Between the horizontal carriage of a pH robot and the guide block of its vertical axis sits one bracket, 60 a year. From the centre of the block's face (17 wide, M2 on 12 across by 13 up), with x right and z up, the carriage's face is 20 mm behind and touches only above z 17, with M4 screws from behind at x 0 and 12 and 3 mm dowels at x -7.5 and 19.5, all at z 22.5; a 6 mm arm with the lead nut lies on a level at z 11, x 26 to 35, with M3 screws at x 30.5, 7 and 16 behind the face; a home sensor is held in front by M3 at x 14 and 21, z 17.5, and a post sensor behind by M3 at x 27, z -12 and -4. A jammed head can push vertically with 60 N, 36 mm ahead of the block's face.

Five neighbours meet this bracket on three faces, so it is a solid block of 6061, milled from front, back and top and anodised black. Its 20 mm depth is the distance from guide block to carriage.

In front, a shoulder 1.5 mm high runs along the guide block's left side and sets the vertical axis upright. The block's M2 screws come from behind through 4.5 mm bores that leave 6 mm of metal, so short screws do.

The upper right corner is cut away to z 11, which makes the level seat for the nut's arm.

A jammed head turns the bracket on the carriage with 60 N x 56 mm = 3.4 N m. The contact is 11 mm high with its screws in the middle, so each M4 takes 3,360 / 5.5 / 2 = 305 N, little for a thread engaged over 6.5 mm. The dowels, 27 mm apart, keep it from turning.

The model, in CadQuery:

```python
"""Z bracket. Here x points right, y up and z forward; the centre of the guide block's face lies at x 4, y -52, z 0."""

import cadquery as cq

PITCH = {2: 0.4, 2.5: 0.45, 3: 0.5, 4: 0.7, 5: 0.8, 6: 1, 8: 1.25, 10: 1.5, 12: 1}
CLEARANCE = {2: 2.4, 2.5: 2.9, 3: 3.4, 4: 4.5, 5: 5.5, 6: 6.6}
PIN_SLIP = 3.02
LEAD_IN = 0.5
BLOCKS = {12: (13, 3, 27, 45.4, 32.4, 20, 20, 3, 3.5), 9: (10, 2, 20, 39.9, 29.9, 16, 15, 3, 3), 7: (8, 1.5, 17, 30.8, 21.8, 13, 12, 2, 2.5),
          "short 7": (8, 1.5, 17, 22.5, 13.5, 8, 12, 2, 2.5)}
DATUM = 1.5  # height of the shoulder against which the guide block is screwed
FORK_HOLES = [(12.5, -3.5), (12.5, 3.5)]
FORK_ENTRY = 3.5
Z_RANGE = (-26, 39)
SLIDE_Y = 22
SLIDE_T = 6
SLIDE_BACK = SLIDE_Y + SLIDE_T
Z_RAIL_X = 4
Z_BLOCK_Z = -52
Z_FLAG = (21.5, -82.5)
ARM_Z = -41
ARM_X = (30, 39)
ARM_SCREW_YS = (43, 52)
BRACKET_X, BRACKET_Z, BRACKET_T, BRACKET_BORE = (-7, 39), (-68, -24), 20, 4.5
BRACKET_SCREWS, BRACKET_PINS = [(4, -29.5), (16, -29.5)], [(-3.5, -29.5), (23.5, -29.5)]
BRACKET_Y = SLIDE_BACK + BLOCKS[7][0]
Z_FORK_Z = Z_FLAG[1] + Z_RANGE[1] - FORK_ENTRY
POST_X = 31
POST_SCREW_ZS = (-64, -56)


def grid(along, across, centre=(0, 0)):
    return [(centre[0] + sx * along / 2, centre[1] + sy * across / 2) for sx in (-1, 1) for sy in (-1, 1)]


def mid(span):
    return sum(span) / 2


def drill(body, plane, points, d, depth):
    """Bores at the plane's points; the plane's normal points into the material."""
    return body.cut(cq.Workplane(plane).pushPoints(points).circle(d / 2).extrude(depth))


def tap_blind(body, plane, points, m, depth):
    """A thread of that depth, with its core hole three pitches deeper."""
    body = drill(body, plane, points, m, depth)
    return drill(body, plane, points, m - PITCH[m], depth + 3 * PITCH[m])


ARM_SCREWS = [(mid(ARM_X), BRACKET_Y - y) for y in ARM_SCREW_YS]
Z_BLOCK_SCREWS = grid(BLOCKS[7][6], BLOCKS[7][5], (Z_RAIL_X, Z_BLOCK_Z))
Z_FORK = cq.Plane(origin=(Z_FLAG[0], Z_FORK_Z, 0), xDir=(0, 1, 0), normal=(0, 0, -1))
BACK = cq.Plane(origin=(0, 0, -BRACKET_T), xDir=(1, 0, 0), normal=(0, 0, 1))
ARM_SEAT = cq.Plane(origin=(0, ARM_Z, 0), xDir=(1, 0, 0), normal=(0, -1, 0))

left, right, low, high = *BRACKET_X, *BRACKET_Z
bracket = (
    cq.Workplane("XY")
    .polyline([(left, low), (right, low), (right, ARM_Z), (ARM_X[0] - 0.5, ARM_Z), (ARM_X[0] - 0.5, high), (left, high)])
    .close()
    .extrude(-BRACKET_T)
)

# the block's shoulder
shoulder = (
    cq.Workplane("XY", origin=(left, low, 0))
    .rect(Z_RAIL_X - BLOCKS[7][2] / 2 - left, ARM_Z - 1 - low, centered=False)
    .extrude(DATUM)
)
bracket = bracket.union(shoulder)

bracket = drill(bracket, BACK, Z_BLOCK_SCREWS, CLEARANCE[2], BRACKET_T)
bracket = drill(bracket, BACK, Z_BLOCK_SCREWS, BRACKET_BORE, BRACKET_T - 6)
bracket = tap_blind(bracket, Z_FORK, FORK_HOLES, 3, 6)
bracket = tap_blind(bracket, BACK, BRACKET_SCREWS, 4, 9)

# the pins' bores are the smallest in the back so far
bracket = drill(bracket, BACK, BRACKET_PINS, PIN_SLIP, 8)
bracket = bracket.faces("<Z").edges(cq.selectors.RadiusNthSelector(0)).chamfer(LEAD_IN)

bracket = tap_blind(bracket, BACK, [(POST_X, z) for z in POST_SCREW_ZS], 3, 7)
bracket = tap_blind(bracket, ARM_SEAT, ARM_SCREWS, 3, 7)

# ARM_SCREWS are given as x and z on the arm's seat
result = bracket
```
